Outer cover for a track wheel. It closes the end of the axle and also clamps the wheel's nylon disc to its hub. Zero is the disc's outer face, positive outward.

The disc has a 55 bore. Inside it, the bearing's outer ring, 47 in diameter, ends at -0.9, and the hub's sleeve ends at -3. The hub has three M5 threads on a 66 circle, reached through holes in the disc. A washer of 28 diameter and a screw head on the axle stand still while the cap turns round them; they reach to 8.6.

The clamping force must go into the disc and not into the bearing. The track's edge is only 13 out, so the cap should project little. It gets scraped by stones and kerbs, and washed. 1,600 a year.

I turn it from a sawn slug of aluminium 6061-T6. A flange 79 across and 6 thick spreads the force of three screws over the nylon, through 5.5 mm holes on the 66 circle.

A spigot of 54.5 enters the disc by 2.5 mm, just short of the sleeve. It is bored to 47.1, so the bearing's outer ring centres the cap. The floor of that bore stays 0.2 mm off the ring, and the flange therefore seats on the disc first.

In the middle a boss of 49 mm covers the axle screw. Its cavity is 41 across and ends at 11, which leaves 2.4 mm over the fixed screw head. With a 1.5 mm end wall the boss stands 12.5 out, 0.5 inside the track's edge. A boss 3 mm higher would stand 2.5 beyond that edge, only to leave 5.4 mm over the screw head, more than it needs. Stones and kerbs can still scrape the boss where the track's rubber gives, so its rim has a 1.5 mm chamfer and the side wall is 4 mm thick.

The model, in FreeCAD:

```python
"""Cap."""

import FreeCAD as App
import Part
from FreeCAD import Vector

TWIN_D = 47
TWIN_W = 20.6
TWIN_LIP_D = 41
LEAD = 0.5                                                  # lead-in chamfers
DISC_W = 22
DISC_Y = 39                                 # from the middle of the track to the disc's inner face
CAP_D, CAP_FLANGE, CAP_BOSS_D, CAP_H, CAP_END, CAP_CHAMFER = 79, 6, 49, 12.5, 1.5, 1.5
CAP_PCD = 66
CAP_HOLE_D = 5.5
CAP_Y = DISC_Y + DISC_W
DISC_BORE, DISC_POCKET = 55, 6
WHEEL_FLANGE = 8
WHEEL_LIP = 2.5
WHEEL_HUB_Y = DISC_Y + DISC_POCKET - WHEEL_FLANGE
BRG_Y = WHEEL_HUB_Y + WHEEL_LIP
STACK_Y = BRG_Y + TWIN_W
CAP_SPIGOT_D, CAP_SPIGOT_L = DISC_BORE - 0.5, 2.5
CAP_SEAT_D = TWIN_D + 0.1                   # the bearing pilots the cap
CAP_PLAY = 0.2                              # over the outer ring, so that the flange clamps the disc
CAP_SEAT_Z = STACK_Y + CAP_PLAY - CAP_Y


def rims(shape, *circles):
    """The round edges about z that have the given (diameter, height)."""
    return [e for e in shape.Edges if isinstance(e.Curve, Part.Circle)
            and any(abs(2 * e.Curve.Radius - d) < 0.001 and (e.Curve.Center - Vector(0, 0, z)).Length < 0.001
                    for d, z in circles)]


bottom = Vector(0, 0, -CAP_SPIGOT_L)

cap = Part.makeCylinder(CAP_D / 2, CAP_FLANGE)
cap = cap.multiFuse([
    Part.makeCylinder(CAP_BOSS_D / 2, CAP_H),
    Part.makeCylinder(CAP_SPIGOT_D / 2, CAP_SPIGOT_L, bottom),
]).removeSplitter()
cap = cap.makeChamfer(CAP_CHAMFER, rims(cap, (CAP_BOSS_D, CAP_H)))

cap = cap.cut(Part.makeCylinder(TWIN_LIP_D / 2, CAP_SPIGOT_L + CAP_H - CAP_END, bottom))
cap = cap.cut(Part.makeCylinder(CAP_SEAT_D / 2, CAP_SPIGOT_L + CAP_SEAT_Z, bottom))
cap = cap.makeChamfer(LEAD, rims(cap, (CAP_D, CAP_FLANGE), (CAP_SPIGOT_D, -CAP_SPIGOT_L), (CAP_SEAT_D, -CAP_SPIGOT_L)))

hole = Part.makeCylinder(CAP_HOLE_D / 2, CAP_FLANGE + 2, Vector(CAP_PCD / 2, 0, -1))
for i in range(3):
    cap = cap.cut(hole.rotated(Vector(0, 0, 0), Vector(0, 0, 1), i * 120))

result = cap
Part.show(result)
```
